This is the lid board of an oak ballot box; it never opens, but it must stay flat and tight while its wood takes up 3 % moisture or loses 2 %. From the middle of its front edge, on the underside, it meets these neighbours:
- the front board, 10 mm thick and 214 mm wide, with three 5 mm dowels 80 mm apart about the middle, 5 mm back, standing up 7 mm
- the side walls' upper edges, level with the front's, out to 107 mm on each side
- the back board, whose inner face is 150 mm back and whose upper edge is 11 mm up; it has a groove from 0.2 mm below the underside to 5.2 mm above, 5 mm deep and 195 mm long

The upper edges are handled. Quantity: 200 a year.

A board glued on all four edges would split as it moved, so this one is fixed at the front only. It is 11 mm oak, flush with the back's upper edge, with its grain across the box. Glue and the three dowels hold the front edge, and the rest lies dry on the side walls.

The board is 148 mm deep, which leaves 2 mm to the back. Swelling takes 148 × 0.3 % × 3 = 1.3 mm of it. A tongue 5 mm thick and 5 mm long reaches 3 mm into the back's groove. When the wood dries it draws out about 0.9 mm and still holds the edge down. The tongue is 182 mm wide, with 4 mm cutter radii at its root.

The dowel holes are 7 mm deep and leave 4 mm of wood above. The front and end edges are rounded at 2 mm on top for the hands, with a 0.5 mm chamfer below. All of it is routed.

CAD program (FreeCAD, mm):

```python
"""Top. Glued and dowelled along its front edge only; the rest lies dry on the sides and moves with the seasons."""

import FreeCAD as App
import Part
from FreeCAD import Vector

CASE_W = 214
CASE_D = 160
SIDE_T = 12
TOP_T = 11
BACK_T = 10
FRONT_T = 10
EDGE_R, SEAM = 2, 0.5
SIDE_D = CASE_D - BACK_T
SWELL = 2  # room for the top to move across its grain
INSIDE_W, TOP_D = CASE_W - 2 * SIDE_T, SIDE_D - SWELL
TOP_TONGUE_T, TOP_TONGUE_L, TOP_TONGUE_R = 5, 5, 4  # it slides in a stopped groove of the back
TOP_TONGUE_W = INSIDE_W - 2 * TOP_TONGUE_R
DOWEL_D = 5
DOWEL_IN_TOP = 7
DOWEL_PITCH = 80
DOWEL_HOLES = [(i * DOWEL_PITCH, FRONT_T / 2) for i in (-1, 0, 1)]
TOL = 0.01


def rim(shape, z):
    """Front and side edges at height z."""
    return [
        e for e in shape.Edges
        if abs(e.CenterOfMass.z - z) < TOL and e.CenterOfMass.y < TOP_D - TOL
    ]


top = Part.makeBox(CASE_W, TOP_D, TOP_T, Vector(-CASE_W / 2, 0, 0))
top = top.makeFillet(EDGE_R, rim(top, TOP_T))
top = top.makeChamfer(SEAM, rim(top, 0))

tongue = Part.makeBox(TOP_TONGUE_W, TOP_TONGUE_L, TOP_TONGUE_T, Vector(-TOP_TONGUE_W / 2, TOP_D, 0))
top = top.fuse(tongue).removeSplitter()
tongue_corners = [
    e for e in top.Edges
    if abs(abs(e.CenterOfMass.x) - TOP_TONGUE_W / 2) < TOL and abs(e.CenterOfMass.y - TOP_D) < TOL
]
top = top.makeFillet(TOP_TONGUE_R, tongue_corners)

dowel_holes = [Part.makeCylinder(DOWEL_D / 2, DOWEL_IN_TOP, Vector(x, y, 0)) for x, y in DOWEL_HOLES]

result = top.cut(dowel_holes)
Part.show(result)
```
